Pumps and valves of an analyzer hang on one upright panel that a dealer must be able to lift out. Two like stands hold it. Heights count from the base plate's top; depth counts from the panel's back face.

- The panel, with 3 kg of pumps on its far side, lies flat against the stand.
- It hooks on an M4 shoulder screw at 54 mm and is fixed by an M4 screw at 226 mm. Both are driven from the panel's side; nobody can hold a nut behind.
- The base plate ends 1 mm behind the panel's back face. It has M4 threads 20 mm behind that face, at 8 mm to either side of the stand's middle.
- Above 176 mm, the housing allows only 6.5 mm of depth behind the panel.
- During service a hand may push 20 N sideways at the top screw.
- Damp air; 400 a year.

The base plate lies wholly behind the panel, so the foot has to turn away from it. That makes an L: laser-cut 4 mm steel, 30 mm wide, with one fold.

The upright rises to 236 mm, 10 mm above the upper screw. Only its 4 mm thickness passes the deck, inside the 6.5 mm allowed. The foot reaches 30 mm back and takes two M4 screws.

Thickness also has to give thread, since no nut can be held. Both upper holes are tapped M4 straight through the 4 mm sheet, nearly six turns.

A 20 N push at 226 mm bends the upright most just above the fold: 20 x 218 / 80 mm³ = 55 MPa. Thinner sheet would lose thread before it lost strength.

The steel is zinc-plated against the damp. The stand is symmetrical about its middle, so the same piece serves at both ends of the panel.

CAD program (CadQuery, mm):

```python
"""Panel stand. The fluid panel lies against its face x = 0."""

import cadquery as cq

PAN_Z = 15
PAN_T = 1
DATUM_Z, DATUM_T = PAN_Z + PAN_T, 8
FLOOR_Z = DATUM_Z + DATUM_T
STAND_W, STAND_T, STAND_FEET, STAND_PIN_Z, STAND_SCREW_Z = 30, 4, [(-20, -8), (-20, 8)], 78, 250
CLEAR = {2.5: 2.9, 3: 3.4, 4: 4.5, 5: 5.5, 6: 6.6}

t, w = STAND_T, STAND_W / 2
top = STAND_SCREW_Z + 10 - FLOOR_Z
foot = 2 * t + 22

stand = (
    cq.Workplane("XZ")
    .moveTo(0, top)
    .lineTo(0, 2 * t)
    .tangentArcPoint((-2 * t, 0), relative=False)
    .lineTo(-foot, 0)
    .lineTo(-foot, t)
    .lineTo(-2 * t, t)
    .tangentArcPoint((-t, 2 * t), relative=False)
    .lineTo(-t, top)
    .close()
    .extrude(w, both=True)
)

feet_holes = cq.Workplane("XY").pushPoints(STAND_FEET).circle(CLEAR[4] / 2).extrude(t)
pin_holes = (
    cq.Workplane("YZ")
    .pushPoints([(0, z - FLOOR_Z) for z in (STAND_PIN_Z, STAND_SCREW_Z)])
    .circle(4 / 2)
    .extrude(-t)
)

result = stand.cut(feet_holes).cut(pin_holes)
```
